Each of our cabinet's two doors carries three small contact pieces. Two are held by magnetic catches and one presses a safety switch. One design has to serve all six places, which makes 3000 a year.

Each piece sits on a plastic boss inside the door. Take the boss's flat end, 10 mm in diameter, as datum. The boss has a blind hole, 6.1 mm at the mouth and narrowing by half a degree per side. The shallowest is 5.7 mm deep. With the door shut, the magnet or the switch plunger meets the piece 2 mm out from the datum.

The magnet faces are 28 x 14 mm and 38 x 12 mm and pull with 8 N. The plunger is 4 mm in diameter. Doors hang with some error up, down and sideways, and the switch must still work. There is no access from the door's outside. Room air, 18 to 30 °C.

Magnets must hold it, so it has to be steel. It is round, and 3000 a year suits an automatic lathe, so I turn it from free-cutting 11SMnPb30 and zinc-plate it against rust.

The head is 14 mm across, the full height of the taller catch, and 2 mm thick, which puts its face where magnet and plunger meet it. On the switch it leaves nearly 5 mm all round the 4 mm plunger, so a door that hangs a little off still presses it.

The post is 5.9 mm in diameter and 5 mm long. It enters even the shallowest hole with 0.7 mm left at the bottom for glue, and the head seats on the boss. The 0.3 mm chamfer at its tip helps it in. The bond has little to do: 8 N / (π x 5.9 x 4.7 mm) = 0.09 MPa.

CAD program (OpenSCAD, mm):

```openscad
// Strike.

$fn = 96;

// Revolves a closed profile of [diameter, z].
module turned(profile) {
    rotate_extrude()
        polygon([for (p = profile) [p[0] / 2, p[1]]]);
}

turned([
    [0, -5], [5.3, -5], [5.9, -4.7], [5.9, 0],
    [14, 0], [14, 1.7], [13.4, 2], [0, 2]
]);
```
